Under the inner link of a lifting arm hangs a bracket whose rollers lean on the column, and this member joins the two. It is welded under the link and, 511 mm lower, on a 15 mm foot plate that reaches from 162 to 222 mm from the column's axis and is 108 mm wide, with M8 screw heads of 13 mm 42 mm either side of its middle. The rollers push outward with 5.7 kN, 578 mm below the link; a brace of 60 × 80 mm tube, rising outward at 31°, meets the outer face 392 mm below it. The column's track, 140.5 mm in radius, passes inside. Indoor use, 100 a year.

Between the rollers and the brace this post is a short cantilever. The brace's lower edge is 139 mm above the rollers, so the bending there is 5.7 kN × 0.139 m = 0.79 kN·m.

I choose 60 × 40 × 4 box tube in S355, with the 40 mm side pointing out from the column. Its section modulus that way is 8.1 cm³, which gives about 97 MPa. The 60 mm width matches the brace, so their walls meet in line, and leaves 5.5 mm beside the screw heads on the foot plate.

Both ends are sawn square, 511 mm apart. Welding closes them, so a 4 mm hole at mid-length lets the air out.

CAD program (OpenSCAD, mm):

```openscad
// Roller post, laid along X: x = 0 is its end on the foot plate, x = 511 its end under the link, and -Z points out from the column.

$fn = 96;
eps = 0.01;

INNER_Z = 2004;
POST_TUBE = [60, 40, 4];  // wide, high, wall
YOKE_Z = 1374;
YOKE_T = 12;
YOKE_GAP = 80;
YOKE_HALF = 54;
YOKE_TOP = YOKE_Z + YOKE_GAP + 2 * YOKE_T;
POST_FOOT = [60, 2 * YOKE_HALF, 15];
POST_Z = YOKE_TOP + POST_FOOT[2];
POST_L = INNER_Z - POST_Z;
VENT_D = 4;

module rounded_rectangle(w, h, r) {
    offset(r) offset(delta = -r) square([w, h], center = true);
}

// Cold-formed tube along X.
module box_tube(size, length) {
    w = size[0];
    h = size[1];
    wall = size[2];
    rotate([90, 0, 90])
        linear_extrude(length)
            difference() {
                rounded_rectangle(w, h, 2 * wall);
                rounded_rectangle(w - 2 * wall, h - 2 * wall, wall);
            }
}

// The hole that lets the air out of a tube while it is welded shut.
module vent(size, x) {
    translate([x, 0, -size[1] / 2 - eps])
        cylinder(d = VENT_D, h = size[2] + 2 * eps);
}

difference() {
    box_tube(POST_TUBE, POST_L);
    vent(POST_TUBE, POST_L / 2);
}
```
